The worker parks our fall arrester on its rope with a thumb catch, which holds the pinching lever against the rope. Datum: the catch's pivot, x and y as in the parked position.

- It turns by about 185 degrees on a 4.85 mm rivet shoulder, 0.7 mm off the frame over a wave washer.
- It pushes on the lever's heel, a round of 4.5 mm radius. On the thinnest rope it must hold the heel's centre at (17.4, 3.3); thicker ropes bring the heel nearer.
- It is then at its stop, 4.3 degrees anticlockwise of the parked position, with its flank on the anvil that the rope is pinched against. The anvil's tip is a round of 2.9 mm radius about (24.6, -14.1). The catch must clear the lever's toe, which pinches the rope: a round of 4 mm radius, then at (19.8, 0.9).
- Turned away, it lets the heel's centre come to (9.0, 3.9), and rests on the lever's round boss, 11 mm in radius about (14.5, 20.5).
- The frame's edge passes 6 mm below the pivot and slopes away to 12 mm below it at x = 12. A gloved thumb must find the catch beyond that edge.
- The cover is 14.3 mm from the frame, and 11 mm rope has to pass in front of the catch.

Allow 250 N from the heel. Rain and grit; 20,000 a year.

Rope thickness varies, so a single locking position won't do. The catch is an eccentric: the edge that meets the heel rises in steps from about 8 mm from the pivot to 13 mm, and each rope stops it at its own step. The opposite edge is straight and only 4.5 mm from the pivot, which frees the heel when the catch is turned away.

A smooth eccentric, though, is too steep to hold 250 N. On middling ropes the heel's push passes 4.2 mm beside the pivot and turns the catch back with 250 x 4.2 = 1050 Nmm. Friction, at about 0.2 for wet anodised aluminium, acts 10.3 mm out at the heel and 2.4 mm out at the rivet, and resists with only 0.2 x 250 x (10.3 + 2.4) = 635 Nmm; the wave washer adds little. So the edge has five flats with four steps of 1.25 mm between them, each flat square to the pivot's radius about where the heel rests. Short of that point the push turns the catch on, toward the next corner. Past it the push would turn the catch back, but it passes at most 1.1 mm beside the pivot, and its 250 x 1.1 = 275 Nmm can't beat friction of at least 0.2 x 250 x (8.1 + 2.4) = 525 Nmm. The flats follow each other at 26 degrees, which leaves the heel at least 0.7 mm of each flat when it meets the next corner.

The corners are steep for a thumb, so the worker presses the lever onto the rope, and then turns the catch to the highest flat that goes in. A step is worth about 0.9 mm of rope, and even 9 mm rope is squeezed by up to 1.5 mm, so each rope finds a flat that holds the lever against it.

The room in front allows 14.3 - 0.7 - 11 = 2.6 mm, so it is 2.5 mm thick. At 250 N the pivot bears 250 / (5 x 2.5) = 20 MPa. Aluminium 6061-T6 is ample, hard anodised against wear.

The thumb end reaches well past the frame's edge and carries seven blunt teeth with round roots, which a blanking die can cut. The front rim is then rounded and cut back, so the teeth and the steps are 1.5 mm thick and lie behind the smooth face. The pivot hole is reamed to 5 mm.

The model, in CadQuery:

```python
"""Catch."""

import math
import cadquery as cq


def polar(radius, angle, about=(0, 0)):
    return about[0] + radius * math.cos(math.radians(angle)), about[1] + radius * math.sin(math.radians(angle))


EDGE_R = 1  # on the smooth face's rim
CATCH_T = 2.5  # thin ropes pass in front of it
PIVOT_D = 5
LOBE = (0.7, 2.7, 5.2)  # leads to the straight edge that frees the heel
CATCH_CORNER = (2, -14.6, 6.3)
CATCH_SHOULDER = (17.8, -10, 3)
CATCH_NECK = (17.7, -2.9, -4)  # clears the toe
CATCH_HUMP = (3.2, -2.8, 10)  # on the smooth face only, inside the steps
STEPS, STEP_TOP_R, STEP_H = 4, 13.2, 1.25  # between flats that the heel can't turn back; the top one squeezes 9 mm rope to about 7.5
STEP_FIRST, STEP_TURN = 13, 26  # corners, rounded like the teeth
THUMB_AT, THUMB_R, TOOTH_H = (12.6, -15.6), 9.5, 1.4
TEETH, TOOTH_FIRST, TOOTH_STEP = 7, -123, 17
TOOTH_TIP_R, GULLET_R = 0.4, 0.8
RIM_TO_TIP = 1.7  # from the smooth face's rim to the tips of the teeth, which lie behind it


def belt(circles):
    """The outline that runs anticlockwise round the circles, along their common tangents."""
    tangents = []
    for (x0, y0, r0), (x1, y1, r1) in zip(circles, circles[1:] + circles[:1]):
        normal = math.degrees(math.atan2(y1 - y0, x1 - x0) - math.acos((r0 - r1) / math.hypot(x1 - x0, y1 - y0)))
        tangents.append((polar(r0, normal, (x0, y0)), polar(r1, normal, (x1, y1))))
    profile = cq.Workplane("XY").moveTo(*tangents[0][0])
    for (_, end), (onward, _) in zip(tangents, tangents[1:] + tangents[:1]):
        profile = profile.lineTo(*end).tangentArcPoint(onward, relative=False)
    return profile.close()


def catch_profile():
    """The steps are the eccentric that holds the lever's toe on the rope."""
    thumb = []
    for k in range(TEETH):
        angle = TOOTH_FIRST + k * TOOTH_STEP
        thumb.append((*polar(THUMB_R - TOOTH_TIP_R, angle, THUMB_AT), TOOTH_TIP_R))
        thumb.append((*polar(THUMB_R - TOOTH_H + GULLET_R, angle + TOOTH_STEP / 2, THUMB_AT), -GULLET_R))
    run_in = (*polar(THUMB_R + GULLET_R / 2, TOOTH_FIRST - TOOTH_STEP / 2, THUMB_AT), -GULLET_R)
    steps = []
    for k in range(STEPS + 1):
        angle, radius = STEP_FIRST + k * STEP_TURN, STEP_TOP_R - k * STEP_H
        steps.append((*polar(radius - TOOTH_TIP_R, angle), TOOTH_TIP_R))
        steps.append((*polar(radius - STEP_H + GULLET_R, angle + STEP_TURN / 3), -GULLET_R))
    return belt([LOBE, CATCH_CORNER, run_in, *thumb, CATCH_SHOULDER, CATCH_NECK, *steps[:-1]])


def catch_face():
    return belt([LOBE, CATCH_CORNER, (*THUMB_AT, THUMB_R - RIM_TO_TIP), CATCH_SHOULDER, CATCH_NECK, CATCH_HUMP])


catch = (
    catch_face()
    .extrude(CATCH_T)
    .faces(">Z")
    .edges()
    .fillet(EDGE_R)
    .union(catch_profile().extrude(CATCH_T - EDGE_R))
    .pushPoints([(0, 0)])
    .circle(PIVOT_D / 2)
    .cutThruAll()
)

result = catch
```
